This is the middle of a pool robot's hull; measure x along travel, y across and z up from the pool floor at the robot's centre. Side panels close its ends at y ±125, each with four 3.5 mm thread-forming screws at x ±106.5, z 35 and 57; 100 mm brushes turn at x ±165, z 50; a motor and filter unit enters from below, needs x ±95.7 up to z 115 and reaches z 270 on the axis; a twist-off outlet, 86.5 mm across, sits in the top at z 296, with two lugs of 47 mm radius gripping 3.5 mm below that face; and on each side a foot 14 mm wide, centred on y 0, at x 100.5 to 103, z 44 to 69.5, on a plate 2.6 mm thick, slides in from below and must be held along x. It lives in sun and chlorinated or salt water, passes up to 125 N into each panel when lifted, and 8,000 are needed a year.

The hull must be wide above the brushes and narrow between them: 316 mm across the noses, 200 mm at the tub. A core could not leave downwards, so I mould the shell open at both ends, with two cores that meet in the middle. The wall grows from 2.5 mm at the ends to 3.7 mm there, which gives the cores about 0.55° of draft. ASA stands the sun.

Under each nose a 45° chin clears the brush by nearly 10 mm. It also closes the top of the T-slot that holds the foot. Lugs 17 mm deep at the four lower corners take the panel screws, and pockets round their bosses keep the walls thin.

The top has an 87 mm hole with two notches for the outlet's lugs. Four small seats, in pairs 25° apart, hold the outlet's detents when it is shut or open.

The model, in CadQuery:

```python
"""Shell."""

from math import cos, radians, sin, tan
import cadquery as cq

FINE_DRAFT = 0.6
MEDIUM_PILOT = 2.8
MEDIUM_BOSS = 7.5
HULL_TOP, HULL_BOTTOM = 296, 27
CROWN_R = 42
NOSE_X, NOSE_Z, NOSE_R = 106, 149, 52
SLOPE, CHIN = 30, 45
TUB_X = 100
SLOPE_REACH = NOSE_X * cos(radians(SLOPE)) + NOSE_Z * sin(radians(SLOPE)) + NOSE_R
SHELL_END = 125
SHELL_WALL_END, SHELL_WALL_MID = 2.5, 3.7
LUG_X, LUG_L, LUG_TOP, LUG_WALL = 111, 17, 82, 2.4
SHELL_SCREWS = [(s * 106.5, z) for s in (-1, 1) for z in (35, 57)]
FOOT_X = 100.5
FOOT_T = 2.5
FOOT_W = 14
FOOT_FROM = 44
FOOT_PLAY = 0.3
SPACER_T = 2.6
OUTLET_BORE = 80
OUTLET_HOLE = 87
BAYONET_R = 47
BAYONET_TWIST = 25
BAYONET_NOTCH = (104, 134)
NUB_D = 4
NUB_PROUD = 0.6
NUB_R = (OUTLET_HOLE - NUB_D) / 2 + NUB_PROUD


def lean(height, angle=FINE_DRAFT):
    """How far a drafted wall runs in over a height."""
    return height * tan(radians(angle))


def level(z):
    return cq.Workplane("XY", origin=(0, 0, z))


def polar(centre, radius, angle):
    return (centre[0] + radius * cos(radians(angle)), centre[1] + radius * sin(radians(angle)))


def flip(point):
    return (-point[0], point[1])


def post(plane, places, d, depth, draft=FINE_DRAFT):
    """Round bosses, pins or holes, d across at the workplane and narrowing over the depth."""
    return plane.pushPoints(places).circle(d / 2).extrude(depth, taper=draft)


def rib(width, length, z0, z1):
    """A rib, pad or window, width by length at z0 and narrowing toward z1."""
    less = 2 * lean(abs(z1 - z0))
    return (
        level(z0)
        .rect(width, length)
        .workplane(offset=z1 - z0)
        .rect(width - less, length - less)
        .loft(ruled=True)
    )


def hull(y, grow=0, bottom=HULL_BOTTOM):
    """The hull's outline: flat top, slopes, round noses and chins, then the tub's walls."""
    crown_z = HULL_TOP - CROWN_R
    crown = ((SLOPE_REACH - CROWN_R - crown_z * sin(radians(SLOPE))) / cos(radians(SLOPE)), crown_z)
    nose = (NOSE_X, NOSE_Z)
    top = [polar(crown, CROWN_R + grow, a) for a in (90, 60, SLOPE)]
    side = [polar(nose, NOSE_R + grow, a) for a in (SLOPE, 0, -CHIN)]
    chin = side[-1]
    wall = TUB_X + grow
    knee = (wall, chin[1] - (chin[0] - wall) * tan(radians(CHIN)))
    end = (wall - lean(knee[1] - bottom), bottom)
    return (
        cq.Workplane("XZ", origin=(0, y, 0))
        .moveTo(*flip(top[0]))
        .lineTo(*top[0])
        .threePointArc(top[1], top[2])
        .lineTo(*side[0])
        .threePointArc(side[1], side[2])
        .lineTo(*knee)
        .lineTo(*end)
        .lineTo(*flip(end))
        .lineTo(*flip(knee))
        .lineTo(*flip(side[2]))
        .threePointArc(flip(side[1]), flip(side[0]))
        .lineTo(*flip(top[2]))
        .threePointArc(flip(top[1]), flip(top[0]))
        .close()
    )


def shell_room():
    """The inside of the shell: two cores that meet in the middle."""
    sections = [
        hull(y, -wall, HULL_BOTTOM - 1).val()
        for y, wall in ((-SHELL_END, SHELL_WALL_END), (0, SHELL_WALL_MID), (SHELL_END, SHELL_WALL_END))
    ]
    return cq.Workplane(obj=cq.Solid.makeLoft(sections, True))


def lug_pockets():
    """The pockets round the screw bosses in the lugs at one end of the shell, and the screws' pilots."""
    face = cq.Workplane("XZ", origin=(0, SHELL_END, 0))
    depth = LUG_L - LUG_WALL
    outer, low, knee = LUG_X - LUG_WALL, HULL_BOTTOM + LUG_WALL, LUG_TOP - LUG_X + TUB_X - 2
    pockets = (
        face.polyline([(TUB_X + 0.2, low), (outer, low), (outer, knee + outer - TUB_X), (TUB_X + 0.2, knee)])
        .close()
        .extrude(depth, taper=FINE_DRAFT)
        .mirror("YZ", union=True)
    )
    bosses = post(cq.Workplane("XZ", origin=(0, SHELL_END, 0)), SHELL_SCREWS, MEDIUM_BOSS, depth, -FINE_DRAFT)
    pilots = post(cq.Workplane("XZ", origin=(0, SHELL_END, 0)), SHELL_SCREWS, MEDIUM_PILOT + 0.15, depth)
    return pockets.cut(bosses).union(pilots)


# a T-slot on each side of the tub takes the foot of a roller's spacer
mouth, lip = FOOT_FROM - 2, FOOT_X + FOOT_T + FOOT_PLAY
rails = (
    rib(2 * (lip + 3), FOOT_W + 6, LUG_TOP, mouth)
    .cut(rib(2 * (lip + 0.3), FOOT_W + 4 * FOOT_PLAY, mouth, LUG_TOP))
    .cut(rib(4 * TUB_X, SPACER_T + 4 * FOOT_PLAY, mouth, LUG_TOP))
)

shell = hull(0).extrude(SHELL_END, both=True).union(rails)

for end in (-1, 1):  # screw lugs behind the brushes
    grow = lean(LUG_TOP - HULL_BOTTOM)
    lug = (
        level(HULL_BOTTOM)
        .moveTo(0, end * (SHELL_END - LUG_L / 2))
        .rect(2 * LUG_X, LUG_L)
        .workplane(offset=LUG_TOP - HULL_BOTTOM)
        .moveTo(0, end * (SHELL_END - (LUG_L + grow) / 2))
        .rect(2 * (LUG_X + grow), LUG_L + grow)
        .loft(ruled=True)
    )
    shell = shell.union(lug)

shell = shell.cut(shell_room())
pockets = lug_pockets()
shell = shell.cut(pockets).cut(pockets.mirror("XZ"))

shell = shell.cut(post(level(HULL_TOP + 1), [(0, 0)], OUTLET_HOLE, -11))

# two notches for the outlet's bayonet
start, stop = BAYONET_NOTCH
rim_r = BAYONET_R + 0.6
notches = level(HULL_TOP + 1).moveTo(*polar((0, 0), rim_r, start))
for turn in (0, 180):
    notches = (
        notches.threePointArc(
            polar((0, 0), rim_r, turn + (start + stop) / 2),
            polar((0, 0), rim_r, turn + stop),
        )
        .lineTo(*polar((0, 0), OUTLET_BORE / 2, turn + stop))
        .lineTo(*polar((0, 0), OUTLET_BORE / 2, turn + 180 + start))
        .lineTo(*polar((0, 0), rim_r, turn + 180 + start))
    )
shell = shell.cut(notches.close().extrude(-10))

seats = [polar((0, 0), NUB_R, turn + twist) for turn in (0, 180) for twist in (0, BAYONET_TWIST)]  # the outlet's nubs rest in them, shut and open
shell = shell.cut(post(level(HULL_TOP + 1), seats, NUB_D + 0.5, -11))

result = shell
```
